- Fills the gap between the end of a fixed track-roller axle and the wall of a welded beam.
- The walls are nominally 130 mm apart and the axle is 128 mm long. Welding moves the walls, so each end may need anything from nothing to 3 mm.
- Axle end: 20 mm across, with a spacer ring 30 mm outside flush round it. Both must be backed.
- An M10 screw passes through an 11 mm hole in the wall into the axle, and clamps with about 20 kN.
- The roller's turning face stands 2 mm back from the axle's end.
- Wet, sandy surroundings; axle and wall are 304.
- Nominal fit is one at each end of six rollers: 720 a year.

A gap that differs from beam to beam is best filled in steps, so the part is a plain washer 1 mm thick. The fitter uses none to three at each end. Machining every beam to width would cost far more.

The outside is 32 mm, enough to cover the 30 mm spacer ring with 1 mm to spare all round. The 11 mm hole matches the wall's, so the M10 screw passes however the shim lies. The screw's 20 kN spread over the ring between 11 and 30 mm gives 33 MPa, which thin sheet bears easily.

It is laser-cut from 304, the steel of axle and wall, so no different metal sits in the wet joint. Being flat and alike on both faces, it can't be fitted the wrong way round.

The model, in build123d:

```python
"""Roller shim."""

from build123d import *

CLEAR = {3: 3.2, 5: 5.5, 6: 6.6, 8: 9, 10: 11, 12: 13, 20: 21}
SHIM_D, SHIM_T = 32, 1  # none to three at each end of a roller, as the welded beam asks


def half_section(*corners):
    """Half the section of a round piece: corners are (diameter, z) or (diameter, z, chamfer)."""
    points, outline = [Vector(c[0] / 2, c[1]) for c in corners], []
    for k, (corner, p) in enumerate(zip(corners, points)):
        neighbours = (points[k - 1], points[(k + 1) % len(points)])
        outline += [p + (q - p).normalized() * corner[2] for q in neighbours] if len(corner) > 2 else [p]
    with BuildSketch(Plane.XZ) as section:
        with BuildLine():
            Polyline(*outline, close=True)
        make_face()
    return section.sketch


d = SHIM_D
bore = CLEAR[10]
length = SHIM_T
edge = 0

more = (edge,) if edge else ()
with BuildPart() as part:
    revolve(half_section((bore, 0, *more), (d, 0, *more), (d, length, *more), (bore, length, *more)), Axis.Z)

result = part.part
```
